Two pins lock a ladder's hinge, and one hand must draw both at once. The carrier ties them to the shaft of the hinge's knob. Heights are from the hinge's middle plane, positions from its axis.

- Pins: 9 mm across, at (-10.7, -25.3) and (27.5, 1.0), held square and for good.
- Shaft: 10 mm across to a shoulder at 11.3 mm, then an 8 mm hexagon up to 13.6 mm, with an M5 thread in its end. It must turn the carrier without slip.
- Pivot end below: 17 mm across up to 6.8 mm, and 12.6 mm up to 10.8.
- Hinge shell below: flat at 5.3 mm inside radius 33, with a raised land at 7.8 mm from radius 36.5 to 45. The land stops the carrier.
- It moves 12.5 mm up and turns 7 degrees.
- A spring pulls it down with 19 to 37 N, and it snaps home. The hinge's own load stays in the pins.
- Hands pass near it; outdoor use.
- 40,000 a year.

The loads are small, but the pins must stay square, so I want a stiff disc and a wide seat. I press a shallow cup, 78 mm across, from 2.5 mm S355 strip and plate it. Its rim reaches down 5.9 mm and stands on the shell's land, which stops the pins at the right depth and covers them.

The floor's underside lies at 11.3 mm, on the shaft's shoulder and 0.5 mm above the pivot. An 8.15 mm hexagonal hole keys it to the shaft. The floor's top is at 13.8 mm, 0.2 mm above the shaft's end, so a screw clamps the sheet and not the shaft.

Round the centre I emboss a ring 3 mm high. It stiffens the floor, and the head of a flanged M5 button screw, 2.75 mm high, lies below its top. The screw's 11.8 mm flange bears on the sheet all round the hexagonal hole, which is 9.4 mm across its corners; a plain head, 9.5 mm across, would barely cover it. The pins' two 6.1 mm holes lie in the flat between ring and rim, with room to rivet the pins over.

CAD program (CadQuery, mm):

```python
"""Carrier."""

from math import cos, radians, sin
import cadquery as cq

SHEET, GAP, SEAM, CORNER_R = 2.5, 0.2, 0.1, 4.5
DISH_DEEP = 2.5
BLADE_Z = SEAM + SHEET
FORK_Z = BLADE_Z + GAP + SHEET
PIN_CIRCLE, PIN_ANGLES = 27.5, (-23, 92)
PIN_TENON = 6
CARRIER_R, CARRIER_H, RING_H, RING_RADII = 39, 6, 3, (8, 12, 15, 19.5)
CARRIER_Z = FORK_Z + DISH_DEEP + CARRIER_H
SHAFT_TENON = 8
FIT = 0.15


def polar(radius, angle):
    """A place at this radius from the axis, by its angle from -y toward +x."""
    return radius * sin(radians(angle)), -radius * cos(radians(angle))


PINS = [polar(PIN_CIRCLE, a) for a in PIN_ANGLES]


def dished(points, bottom, inset):
    """A round body under the line through points, (radius, z), with its corners rounded."""
    # the axis and bottom edges start outside by the inset, so that the offset brings them home
    outline = [
        (-inset, bottom - inset),
        (-inset, points[0][1]),
        *points,
        (points[-1][0], bottom - inset),
    ]
    wire = cq.Wire.makePolygon([cq.Vector(x, 0, z) for x, z in outline], close=True)
    corners = [v for v in wire.Vertices() if v.X > 0 and v.Z > points[0][1] - 0.01]
    section = cq.Workplane("XZ").add(wire.fillet2D(CORNER_R, corners)).toPending()
    if inset:
        section = section.offset2D(-inset)
    return section.revolve(360, (0, 0, 0), (0, 1, 0))


def carrier_form(inset):
    face, top = CARRIER_Z, CARRIER_Z + RING_H
    points = [*zip(RING_RADII, (face, top, top, face)), (CARRIER_R, face)]
    return dished(points, CARRIER_Z - CARRIER_H + SEAM, inset)


def hexagon(across):
    return cq.Workplane("XY").polygon(6, across / cos(radians(30)))


shaft_hole = hexagon(SHAFT_TENON + FIT).extrude(2 * CARRIER_Z)
pin_holes = (
    cq.Workplane("XY")
    .pushPoints(PINS)
    .circle((PIN_TENON + 0.1) / 2)
    .extrude(2 * CARRIER_Z)
)

carrier = carrier_form(0).cut(carrier_form(SHEET)).cut(shaft_hole).cut(pin_holes)

result = carrier
```
